Two beams carry the sliding suction cups of a pane gripper. Each holds a linear guide on either side and hangs from a common plate. Origin: the beam's middle, with x along it.

- Guides: size 20 rails, 20 mm wide and 560 mm long, with M5 screws at x = 0, ±120 and ±240. Their mounting faces are 49 mm apart and must be straight and parallel.
- Plate: 12 mm thick, on top, 30 mm above the beam's middle. It has M6 screws at x = ±65, ±155 and -240, and 6 mm dowels at x = -200 and 110.
- The dowels must place the beam exactly, without binding if the hole distances differ slightly.
- Each guide passes on up to 210 N m from its overhanging cup.
- 80 a year.

A closed section resists the twist of cups that hang to one side, so the beam is S355 tube, 52 × 60 × 7 mm, sawn 580 mm long. Even if both guides bent it the same way, and sideways, where it is weaker, their 420 N m would give only about 28 N/mm².

Tube is not straight enough for ball guides as it comes. Each side therefore gets a milled seat, 20.1 mm wide and 1.5 mm deep, which brings the faces to 49 mm and keeps the rail in line.

The seat needs that depth to clean up on every tube: a side may lie 0.25 mm low, be 0.5 mm hollow and bow 0.4 mm over this length, about 1.2 mm in all. In a tube of 50 × 60 × 6 mm the seat would be only 0.5 mm deep, 0.7 mm too shallow. Neither tube is a stock size, so it has to be drawn to order.

The wall is thick enough to be tapped directly: 7 mm for the M6 screws, and 5.5 mm under the seats for the M5. No nuts have to be reached inside the tube.

One dowel fits a reamed 6.02 mm hole and places the beam. The other fits a slot of 12 × 6.05 mm, which only aligns it and forgives the distance between them.

The model, in build123d:

```python
"""Beam."""

import math
from functools import cache
from typing import NamedTuple
from build123d import *

SHOCK_D = 25
BEAM_W = 52
BEAM_H = 60
BEAM_WALL = 7
BEAM_R = 9
BEAM_HALF = 290
PLATE_T = 12
GUIDE_PITCH = 120
RAIL_SEAT, RAIL_SEAT_DEPTH, BEAM_DOWEL, BEAM_DOWELS_X = 20.1, 1.5, (6, 18), (-200, 110)
GUIDE_Y = BEAM_W / 2 - RAIL_SEAT_DEPTH
PITCH = {3: 0.5, 4: 0.7, 5: 0.8, 6: 1, 8: 1.25, 10: 1.5, 12: 1.75, SHOCK_D: 1.5}
CAP = "ISO4762"
BUTTON = "ISO7380"
HEADS = {CAP: {3: 5.5, 4: 7, 5: 8.5, 6: 10, 8: 13, 10: 16, 12: 18}, BUTTON: {4: 7.6, 5: 9.5, 6: 10.5, 8: 14}}
UP, DOWN = (Align.CENTER, Align.CENTER, Align.MIN), (Align.CENTER, Align.CENTER, Align.MAX)
X, Y, Z = Vector(1, 0, 0), Vector(0, 1, 0), Vector(0, 0, 1)
ADD, CUT = Mode.ADD, Mode.SUBTRACT
HALF_TURN = Rot(0, 0, 180)


def seat(x, y, z, out):
    """A place whose z points out of the work."""
    return Location(Plane((x, y, z), x_dir=Y if abs(out.X) > 0.9 else X, z_dir=out))


ALONG_Y = Rot(-90, 0, 0)  # lays a turned piece's axis along +y
BOTH_ENDS = (ALONG_Y, HALF_TURN * ALONG_Y)


class Screws(NamedTuple):
    """A set of like screws: each seat is under a head, and grip is what it passes before its thread."""

    kind: str
    d: int
    length: int
    grip: float
    seats: list

    def on(self, *places):
        return self._replace(seats=[p * s for p in places for s in self.seats])

    def copies(self, *places):
        return [s * make_screw(self.kind, self.d, self.length) for s in self.on(*places).seats]

    def threads(self, depth=None):
        deep = self.grip + depth if depth else self.length + 1
        return [thread(self.d, (s * Pos(0, 0, -self.grip)).position, (s * Pos(0, 0, -deep)).position) for s in self.seats]


def thread(d, start, end, male=False, pitch=None):
    return {"male": male, "d": d, "pitch": pitch or PITCH[d], "from": list(start), "to": list(end)}


BEAM_SCREWS = Screws(CAP, 6, 20, PLATE_T, [seat(x, 0, BEAM_H / 2 + PLATE_T, Z) for x in (-240, -155, -65, 65, 155)])
GUIDE_SCREWS = Screws(CAP, 5, 16, 9, [seat(k * GUIDE_PITCH, 0, 9, Z) for k in range(-2, 3)])


def rod(d, start, end, mode=ADD, at=Location()):
    """A cylinder along z of the place, from one height to another."""
    with Locations(at * Pos(0, 0, min(start, end))):
        Cylinder(d / 2, abs(end - start), align=UP, mode=mode)


def tap(screws, through=None):
    """Tapped holes: through so much metal, or blind with the tap drill running on below."""
    d, pitch = screws.d, PITCH[screws.d]
    deep = through or math.ceil(screws.length - screws.grip + 2 * pitch)
    with Locations(*[s * Pos(0, 0, 0.5 - screws.grip) for s in screws.seats]):
        Cylinder(d / 2, deep + 0.5, align=DOWN, mode=CUT)
    if not through:
        core, run_on = round(d - pitch + 0.01, 1) / 2, math.ceil(2 * pitch)
        with Locations(*[s * Pos(0, 0, -screws.grip - deep) for s in screws.seats]):
            Cylinder(core, run_on, align=DOWN, mode=CUT)
            with Locations((0, 0, -run_on)):
                Cone(0, core, 0.6 * core, align=DOWN, mode=CUT)


def turned(points, edge=0.0):
    """Half section through (diameter, height) points, with its outside square corners broken by edge."""
    corners = [Vector(d / 2, 0, z) for d, z in points]
    sense = sum(a.cross(b).Y for a, b in zip(corners, corners[1:] + corners[:1]))
    outline = []
    for before, here, after in zip(corners[-1:] + corners[:-1], corners, corners[1:] + corners[:1]):
        come, go = here - before, after - here
        if edge and here.X > 0 and abs(come.dot(go)) < 1e-6 and come.cross(go).Y * sense > 0 and min(come.length, go.length) > 2.4 * edge:
            outline += [here - come.normalized() * edge, here + go.normalized() * edge]
        else:
            outline.append(here)
    return Face(Wire.make_polygon(outline))


BEAM_DOWEL_SLIP = BEAM_DOWEL[0] + 0.02
BEAM_DOWEL_SLOT = (12, BEAM_DOWEL[0] + 0.05)  # one dowel places the beam, and the other, in this slot, only aligns it


@cache
def make_screw(kind, d, length):
    shank = [(0, -length), (0.8 * d, -length), (d, 0.1 * d - length)]
    if kind == CAP:
        head, top, key = [(d, 0), (HEADS[CAP][d], 0), (HEADS[CAP][d], 0.9 * d), (0.9 * HEADS[CAP][d], d)], d, 0.8 * d
    elif kind == BUTTON:
        head, top, key = [(d, 0), (HEADS[BUTTON][d], 0), (HEADS[BUTTON][d], 0.08 * d), (0.9 * HEADS[BUTTON][d], 0.22 * d), (0.76 * d, 0.55 * d)], 0.55 * d, 0.6 * d
    else:
        head, top, key = [(d, -0.62 * d), (2.24 * d, 0)], 0, 0.6 * d
    with BuildPart() as part:
        revolve(turned([*shank, *head, (0, top)]), Axis.Z)
        with BuildSketch(Plane.XY.offset(top)):
            RegularPolygon(key / 2, 6, major_radius=False)
        extrude(amount=-0.42 * d, mode=CUT)
    return part.part


with BuildPart() as part:
    with BuildSketch(Plane.YZ):
        RectangleRounded(BEAM_W, BEAM_H, BEAM_R)
        RectangleRounded(BEAM_W - 2 * BEAM_WALL, BEAM_H - 2 * BEAM_WALL, BEAM_R - BEAM_WALL, mode=CUT)
    extrude(amount=BEAM_HALF, both=True)
    for way in BOTH_ENDS:  # a milled seat lays each rail straight
        with Locations(way * Pos(0, 0, GUIDE_Y)):
            Box(2 * BEAM_HALF, RAIL_SEAT, RAIL_SEAT_DEPTH, align=UP, mode=CUT)
    rod(BEAM_DOWEL_SLIP, 0, BEAM_H, CUT, Pos(BEAM_DOWELS_X[0], 0, 0))
    with BuildSketch():
        with Locations((BEAM_DOWELS_X[1], 0)):
            SlotOverall(*BEAM_DOWEL_SLOT)
    extrude(amount=BEAM_H, mode=CUT)
    tap(BEAM_SCREWS, through=BEAM_WALL + 1)
    tap(GUIDE_SCREWS.on(*[way * Pos(0, 0, GUIDE_Y) for way in BOTH_ENDS]), through=BEAM_WALL + 1)

result = part.part
```
